- Base of a 115 kg indoor robot; joins wheels, frame and equipment. 200 a year.
- Datum: axle centre, x forward, y left, z from floor. Plate top: z 75.
- Shell inside: x −446.5 to 463.5, y ±318.5; corners R88.5, bow R1498.5.
- Casters: (323,±223), (−304,±160); sweep radius 55 at plate height; 564 N each.
- Caster bridges, 6 mm steel, carry them and are welded on top: two legs each, 66 to 72 mm left and right of the caster's axis, 70 long in x.
- Tyres 165 x 56 at (0,±241), axle clamps 56 wide inboard to y ±166, shaft ends and leads beyond; all move 24 mm vertically.
- M6 screws from below: (−135,±268), (125,±215), (275,±62), (−405.5,±70), (−405.5,±128), (−383,−24), (−363,−24).
- M6 from above: (±52,±106), (±52,±152), (−72,±70), (236,±105).
- 6 mm dowels: (±52,±129). 17 mm washers: (±52,±186).
- M4 from above: (−330,±302.5), (−180,±302.5), (45,±302.5), (−430.5,±100), (−261,±81), (−261,±221), (−93,±81), (−93,±221), (−247,0), (−107,0), (−228,±112), (−228,±168), (−126,±112), (−126,±168).
- M4 from below: posts (236,±232), (385,±85); camera bracket (366,±20).
- Camera passes upward: x 390 to 415, 90 wide.

Nearly every neighbour ends on this plate, so it should hold threads itself. I take 6 mm mild steel: an M6 thread gets six full pitches, and no loose nuts have to be held under the equipment. It is laser-cut flat, then drilled and tapped in a jig, and powder coated once the caster bridges are welded on. The threads are masked, and so are the dowel holes: they have only 0.1 mm of play, which the powder would fill.

The outline stays 2.5 mm inside the shell. The wheel openings are 174 x 72 mm, which leaves 4.5 mm at each end of the tyre and 8 mm at each side. They can't grow rearward: only 4 mm of steel is left beside the M4 thread at x −93. Round openings of 124 mm give the casters nearly 7 mm all round. Narrower openings, 64 mm wide, let the axle clamps and leads sink through.

Of each pair of dowel holes one is round and one a slot, so the pair sets the wheel's direction without fighting over the pitch.

The model, in CadQuery:

```python
"""Floor plate. x and y are the brief's; z starts at the plate's underside, 69 above the floor."""

import math
import cadquery as cq

SIDES = (1, -1)
clear = {3: 3.4, 4: 4.5, 6: 6.6, 8: 9}  # ISO 273 medium clearance holes


def both(*points):
    """Each point on the left, then its twin on the right."""
    return [(x, side * y) for x, y in points for side in SIDES]


def corners(length, width, x=0, y=0):
    return [(x + a * length / 2, y + b * width / 2) for a in SIDES for b in SIDES]


rear_x, front_x, half_width = -448, 465, 320
corner_r, bow_r = 90, 1500
roll_flat = 3  # flat between two rolled radii
corner_y = half_width - corner_r
bow_angle = math.asin(corner_y / math.hypot(bow_r - corner_r, roll_flat)) - math.atan(roll_flat / (bow_r - corner_r))
rear_corner_x = rear_x + corner_r
front_corner_x = front_x - bow_r + (bow_r - corner_r) * math.cos(bow_angle) - roll_flat * math.sin(bow_angle)
floor_z = 69
floor_t = 6
floor_top = floor_z + floor_t
skin_t, sheet_t = 1.5, 2
lug_xs = (-330, -180, 45)
stern_lug_y = 100
lug_hole = 16
lug_y = half_width - skin_t
lug_screws = both(*[(x, lug_y - lug_hole) for x in lug_xs], (rear_x + skin_t + lug_hole, stern_lug_y))
nose_posts = both((236, 232), (385, 85))
camera_x = 390
bracket_screws = both((camera_x - 24, 20))
camera_well = (44, 98)
post_x = -383
post_bolt_x = -22.5
post_ports = [(0, -24), (20, -24)]
floor_inset = 4
uprights = both((-135, 268), (125, 215), (275, 62))
cheek_screws = both((post_x + post_bolt_x, 70), (post_x + post_bolt_x, 128))
wheel_d = 165
wheel_w = 56
wheel_y = 241
wheel_well = (wheel_d + 9, wheel_w + 16)  # in the floor plate; a shelf spacer's thread lies just behind it
rod_x = 52
rod_y = 186
foot_screws = [(side * rod_x, y) for side in SIDES for y in (-34, -80)]  # from the rods' line, outboard positive
foot_dowels, foot_dowel = [(side * rod_x, -57) for side in SIDES], (6, 18)  # they set the wheel's toe
boss_l = 56
casters = both((323, 223), (-304, 160))  # swivel axes
caster_well_d = 124
battery_x, battery_size = 82, (272, 106, 170)  # its middle; its length, width and height
cradle_z = 128
mat_fitted = 4
cradle_half = battery_size[0] / 2 + mat_fitted
cradle_posts = both((battery_x - cradle_half - 14, 70), (battery_x + cradle_half + 14, 105))
battery_z = cradle_z + sheet_t
shelf_x = -177
shelf_y = 151
shelf_gap = 70
shelf_holes = (168, 140)
shelf_posts = [spot for side in SIDES for spot in corners(*shelf_holes, shelf_x, side * shelf_y)]
shelf_zs = (floor_top + shelf_gap, floor_top + 2 * shelf_gap + sheet_t)
board_y = 113
board_size = (150, 100)
board_holes = (140, 90)
standoff_l = 10
media_size, media_holes, timing_size, timing_holes = (146, 100), (136, 90), (146, 70), (136, 60)
duct_posts = [(shelf_x + end * 70, 0) for end in SIDES]
units = {  # where each stands, its case, and the pattern of its fixing holes
    "Display converter": ((shelf_x, 140, floor_top), (90, 74, 32), (102, 56)),
    "Logic converter": ((shelf_x, -140, floor_top), (90, 74, 32), (102, 56)),
    "Servo driver": ((106, -110, battery_z), (130, 96, 31), (142, 70)),
    "Contactor": ((-12, -138, battery_z), (44, 40, 48), (58, 0)),
    "Main fuse": ((-12, -100, battery_z), (54, 28, 28), (68, 0)),
    "Precharge resistor": ((4, -72, battery_z), (28, 16, 15), (36, 0)),
    "Power board": ((shelf_x, board_y, shelf_zs[1] + standoff_l), board_size, board_holes),
    "Controller board": ((shelf_x, -board_y, shelf_zs[1] + standoff_l), board_size, board_holes),
    "Navigation computer": ((shelf_x, -shelf_y, shelf_zs[0] + sheet_t), (130, 120, 45), (144, 100)),
    "Media board": ((shelf_x, board_y, shelf_zs[0] + standoff_l), media_size, media_holes),
    "Timing board": ((shelf_x, shelf_y + 52, shelf_zs[0] + standoff_l), timing_size, timing_holes),
    "Router": ((shelf_x + 10, shelf_y + 52, shelf_zs[1] + sheet_t), (100, 70, 22), (114, 50)),
    "Inertial sensor": ((shelf_x + 60, -shelf_y - 40, shelf_zs[1] + sheet_t), (30, 36, 16), (42, 0)),
    "Safety relay": ((shelf_x - 30, -shelf_y - 40, shelf_zs[1] + sheet_t), (96, 45, 114), (108, 0)),
}
floor_units = ("Display converter", "Logic converter")


def fixings(*names):
    """The fixing holes of these units, in the plan of the base."""
    return [spot for name in names for spot in dict.fromkeys(corners(*units[name][2], *units[name][0][:2]))]


def on_both_sides(points):
    """Points of the left suspension (from the rods' line), then those of the right one, which is the same unit turned round."""
    return [(side * x, side * (rod_y + y)) for side in SIDES for x, y in points]


def outline(inset=0):
    """The plan of the base, so far inside the shell's face."""
    r, bow = corner_r - inset, bow_r - inset
    bow_end = (front_x - bow_r + bow * math.cos(bow_angle), bow * math.sin(bow_angle))
    front = (front_corner_x + r * math.cos(bow_angle), corner_y + r * math.sin(bow_angle))
    return (
        cq.Workplane("XY")
        .moveTo(bow_end[0], -bow_end[1])
        .threePointArc((front_x - inset, 0), bow_end)
        .lineTo(*front)
        .tangentArcPoint((front_corner_x, corner_y + r), relative=False)
        .lineTo(rear_corner_x, corner_y + r)
        .tangentArcPoint((rear_x + inset, corner_y), relative=False)
        .lineTo(rear_x + inset, -corner_y)
        .tangentArcPoint((rear_corner_x, -corner_y - r), relative=False)
        .lineTo(front_corner_x, -corner_y - r)
        .tangentArcPoint((front[0], -front[1]), relative=False)
        .close()
    )


def wells(length, width, r, spots):
    """Round-cornered blocks to cut from the plate."""
    return (
        cq.Workplane("XY")
        .pushPoints(spots)
        .box(length, width, floor_t, centered=(True, True, False))
        .edges("|Z")
        .fillet(r)
    )


rod_spots = on_both_sides([(side * rod_x, 0) for side in SIDES])
dowel_hole_d, port_screws = foot_dowel[0] + 0.1, [(post_x + x, y) for x, y in post_ports]

plate = (
    outline(floor_inset)
    .extrude(floor_t)
    .cut(wells(*wheel_well, 8, both((0, wheel_y))))
    .cut(wells(boss_l + 8, 122, 8, both((0, rod_y - 15))))  # the axle clamps and motor leads sink into these
    .cut(wells(*camera_well, 4, [(camera_x + 8, 0)]))
    .pushPoints(on_both_sides(foot_dowels[1:]))
    .slot2D(dowel_hole_d + 3, dowel_hole_d + 0.1)
    .cutBlind(floor_t)
)
for d, spots in (
    (caster_well_d, casters),
    (21, rod_spots),
    (clear[6] + 0.4, uprights + cheek_screws + port_screws),
    (5.5, nose_posts),
    (dowel_hole_d, on_both_sides(foot_dowels[:1])),
    (6, on_both_sides(foot_screws) + cradle_posts),
    (4, lug_screws + shelf_posts + duct_posts + bracket_screws + fixings(*floor_units)),
):
    plate = plate.pushPoints(spots).circle(d / 2).cutBlind(floor_t)

result = plate
```
